The last gear of a toy robot's foot drive turns a 3 mm steel axle, which has a knurl raised to 3.24 mm over a length of 3.8 mm. It is driven by an 11-tooth pinion of module 0.5, shifted by +0.3, whose axis is 10.25 mm away and whose teeth lie 0.3 to 5.3 mm below the gearbox lid; a larger wheel on the same shaft begins right under them and reaches beneath this gear. Along the axle it has 4.75 mm between the lid and a fixed half ring of 4.2 mm outer radius, which stands on the side away from the pinion. From 7.2 mm outside the axle's middle, a lip on the lid reaches 1 mm down over the teeth. The gear carries 0.06 N m in steady running, at about 130 turns a minute, and 0.09 N m at most, and 120,000 are needed a year, two for each robot.

The centre distance settles the teeth: 2 x 10.25 / 0.5 - 11 = 30, with a shift of -0.3 to balance the pinion's. At 0.09 N m the tooth force is 12 N. If one tooth takes it all near its tip, 1 mm above a root 0.75 mm thick and 3.3 mm wide, that bends it to 6 x 12 x 1 / (3.3 x 0.75 x 0.75) = 39 MPa. Acetal yields at over 60 MPa, so it stands this peak. Each turn bends every tooth again, though: in steady running to 39 x 0.06 / 0.09 = 26 MPa. Acetal bears about 30 MPa a million times, which is 128 hours of driving, so it stands that too, and it runs well with little grease.

The gear has to grip the knurl, so a 6.4 mm hub lengthens the bore to 4.45 mm. The bore is 2.97 mm wide and is pressed on. The hub points to the lid, because the other side must pass over the neighbouring wheel. That leaves 0.15 mm of play at the lid and at the ring, 0.7 mm over the wheel, and 0.3 mm between the teeth and the lid's lip.

A gate leaves a small stub that could rub on either. It therefore lies in a dimple 0.4 mm deep, 5.2 mm from the centre, outside the ring's track; only the dimple's edge passes over the ring, by 0.1 mm, which does no harm. The gear is injection moulded.

CAD program (CadQuery, mm):

```python
"""Axle gear. Its hub points to the lid, away from the next gear's wheel. z = 0 is its face toward that wheel, 4.6 below the lid; GEAR_LEVELS count from the lid."""

import math
import cadquery as cq

DRAFT = 1
WHEEL_30 = (0.5, 30, -0.3)
AXLE = 3
BACKLASH = 0.07
LEAD_IN = 0.4
FOOT_ROOM = 17.2
FOOT_STEP = 3.3


def cos(angle):
    return math.cos(math.radians(angle))


def sin(angle):
    return math.sin(math.radians(angle))


def tan(angle):
    return math.tan(math.radians(angle))


def polar(radius, angle):
    return (radius * cos(angle), radius * sin(angle))


def teeth(gear, height, addendum=0.9):
    """An involute spur gear of 20 degrees with a tooth on +x."""
    module, count, shift = gear
    pitch = module * count / 2
    base, tip, root = pitch * cos(20), pitch + module * (addendum + shift), pitch - module * (1.2 - shift)

    def involute(r):
        a = math.acos(min(base / r, 1))
        return math.degrees(math.tan(a) - a)

    def half(r):
        thickness = module * (math.pi / 2 + 2 * shift * tan(20)) - BACKLASH
        return math.degrees(thickness / (2 * pitch)) + involute(pitch) - involute(r)

    start = max(base, root)
    profile = cq.Workplane("XY").moveTo(*polar(root, -half(root)))
    for k in range(count):
        up, down = (
            [polar(r, 360 * k / count + way * half(r)) for r in (root, start, (start + tip) / 2, tip)]
            for way in (-1, 1)
        )
        if k > 0:
            profile = profile.lineTo(*up[0])
        if start > root:
            profile = profile.lineTo(*up[1])
        profile = profile.threePointArc(up[2], up[3]).lineTo(*down[3]).threePointArc(down[2], down[1])
        if start > root:
            profile = profile.lineTo(*down[0])
    return profile.close().extrude(height)


GATE_SUNK = 0.4
AXLE_GATE_AT, AXLE_GATE_D, AXLE_GEAR_LIFT = (5.2, 0), 2.2, 0.4  # lifted, the axle's gear passes its gate's mark 0.7 over the next wheel
GEAR_LEVELS = [2.3 + FOOT_STEP * k + AXLE_GEAR_LIFT * (k == 3) - FOOT_ROOM for k in (3, 2, 1, 0)]
AXLE_GEAR_FACE = 3.3

hub = -GEAR_LEVELS[0] - 0.15
gear = teeth(WHEEL_30, AXLE_GEAR_FACE).union(
    cq.Workplane("XY", origin=(0, 0, AXLE_GEAR_FACE))
    .circle((AXLE + 3.4) / 2)
    .extrude(hub - AXLE_GEAR_FACE, taper=DRAFT)
)

# the axle's bore, with a lead-in at its mouth
bore, mouth = (AXLE - 0.03) / 2, AXLE / 2 + LEAD_IN
gear = gear.cut(
    cq.Workplane("XZ")
    .polyline([(0, 0), (mouth, 0), (bore, mouth - bore), (bore, hub), (0, hub)])
    .close()
    .revolve(360, (0, 0, 0), (0, 1, 0))
)

# the gate's mark lies sunk, outside the ring that the gear runs on
gear = gear.cut(
    cq.Workplane("XY", origin=(*AXLE_GATE_AT, 0))
    .circle(AXLE_GATE_D / 2)
    .extrude(GATE_SUNK, taper=20)
)

result = gear
```
